Design the top of a robot's pedestal, which carries the slew reducer.

- Datum: slew axis, and the reducer's seat.
- Reducer: a 259.8 mm round output face, held by eight M16 screws on a 210 mm circle, the first at 22.5°. Grease leaves through its open middle.
- A 60 mm cable sleeve turns in the centre, with a 60 x 80 x 8 lip seal around it.
- Old grease must run off through a 14 mm pipe, 54 mm from the axis at 0°, which is square to a wall.
- Walls below form a square, 596 mm inside and 620 outside, with a rib to each corner.
- A 6 mm pin, 222 mm from the axis at 90°, zeroes the slew.
- Load: 4 kN m of tilt. The pedestal is lifted in by crane.
- 40 a year.

One 25 mm plate of S235 does the work of deck and bearing seat. It is laser-cut to 610 mm square, so it lands on the walls and leaves room outside for the weld.

The reducer drops 5 mm into a 260 mm recess that centres it. That leaves 20 mm of thread for the M16 screws. The worst one sees 4 x 4,000 / (8 x 0.21) = 9.5 kN, which that thread carries easily.

Below the seat lies a 130 mm sump, 3 mm deep. It reaches past the 14 mm drain hole, so grease can run to the pipe from all round. The seal sits in an 80 mm bore under the sump, above a 64 mm hole that clears the turning sleeve.

Welding pulls the plate, so the reducer's seat is finished and tapped only after stress relief. Four M12 holes take lifting eyes.

The model, in build123d:

```python
"""Pedestal deck, about the slew axis; z = 0 is the plate's underside, and the reducer's seat lies at z = 20."""

import math
from collections import namedtuple
from build123d import *

LEAD_IN = 0.5
edge_break = 0.5  # at 45 degrees, round the plate's top
index_d = 6
DOWN = (Align.CENTER, Align.CENTER, Align.MAX)
X = Vector(1, 0, 0)
Z = Vector(0, 0, 1)
MIDDLE = [(0, 0)]


def polar(radius, degrees):
    return radius * math.cos(math.radians(degrees)), radius * math.sin(math.radians(degrees))


def circle_of(count, diameter, start=0, centre=(0, 0)):
    spots = [polar(diameter / 2, start + 360 * k / count) for k in range(count)]
    return [(centre[0] + x, centre[1] + y) for x, y in spots]


def both(size, middle=0):
    return middle - size, middle + size


def grid(xs, ys):
    return [(x, y) for x in xs for y in ys]


def facing(normal, across):
    """Places on faces that look one way: local z is the normal, and on upright faces local y is up."""
    return lambda x=0, y=0, z=0: Plane((x, y, z), across, normal).location


top = facing(Z, X)
Reducer = namedtuple("Reducer", "output body flange pilot length lip flange_z seat_z carrier race race_w pcd screw count out_pcd out_screw out_count centre ratio play")
slew_rv = Reducer(260, 330, 368, 310, 95, 12, 45, 70, 246, 290, 18, 340, 12, 12, 210, 16, 8, 100, 1499 / 43, 0.2)
foot_t = 20
wall_h = 55
deck_size, deck_t, deck_recess, deck_seal_z = 610, 25, 5, 8
deck_z = foot_t + wall_h
deck_top = deck_z + deck_t
slew_z = deck_top - deck_recess
deck_eyes = grid(both(260), both(130))  # M12, for lifting eyes
slew_bolts = circle_of(slew_rv.out_count, slew_rv.out_pcd, 22.5)
sleeve_d = 60
sleeve_seal = 80
sump_d, sump_h = 130, 3  # old grease leaves the reducer's bore by this sump, and by a pipe through the wall
sump_z = slew_z - sump_h
pipe_d = 14
pipe_x = 54
slew_index = [(0, 222)]


def holes(face, points, d, depth):
    with Locations(*[face * Pos(*p) for p in points]):
        Cylinder(d / 2, depth, align=DOWN, mode=Mode.SUBTRACT)


def seated(face, points, d, depth):
    """Bores for bearings, bushes, seals and pilots, with a lead-in."""
    holes(face, points, d, depth)
    with Locations(*[face * Pos(*p) for p in points]):
        Cone(d / 2, d / 2 + LEAD_IN, LEAD_IN, align=DOWN, mode=Mode.SUBTRACT)


def break_edges(edges):
    """Those of these edges that lie in a plate's two faces."""
    chamfer(edges.filter_by(Plane.XY), edge_break)


face, floor = top(z=deck_t), top(z=sump_z - deck_z)
with BuildPart() as part:
    with BuildSketch():
        RectangleRounded(deck_size, deck_size, 4)
    extrude(amount=deck_t)
    break_edges(part.edges().group_by(Axis.Z)[-1])
    seated(face, MIDDLE, slew_rv.output, deck_recess)
    holes(face, MIDDLE, sump_d, deck_recess + sump_h)
    seated(floor, MIDDLE, sleeve_seal, sump_z - deck_z - deck_seal_z)
    holes(face, MIDDLE, sleeve_d + 4, deck_t)
    holes(face, [(pipe_x, 0)], pipe_d, deck_t)
    holes(face, slew_bolts, slew_rv.out_screw, deck_t)
    holes(face, deck_eyes, 12, deck_t)
    holes(face, slew_index, index_d, deck_t)

result = part.part
```
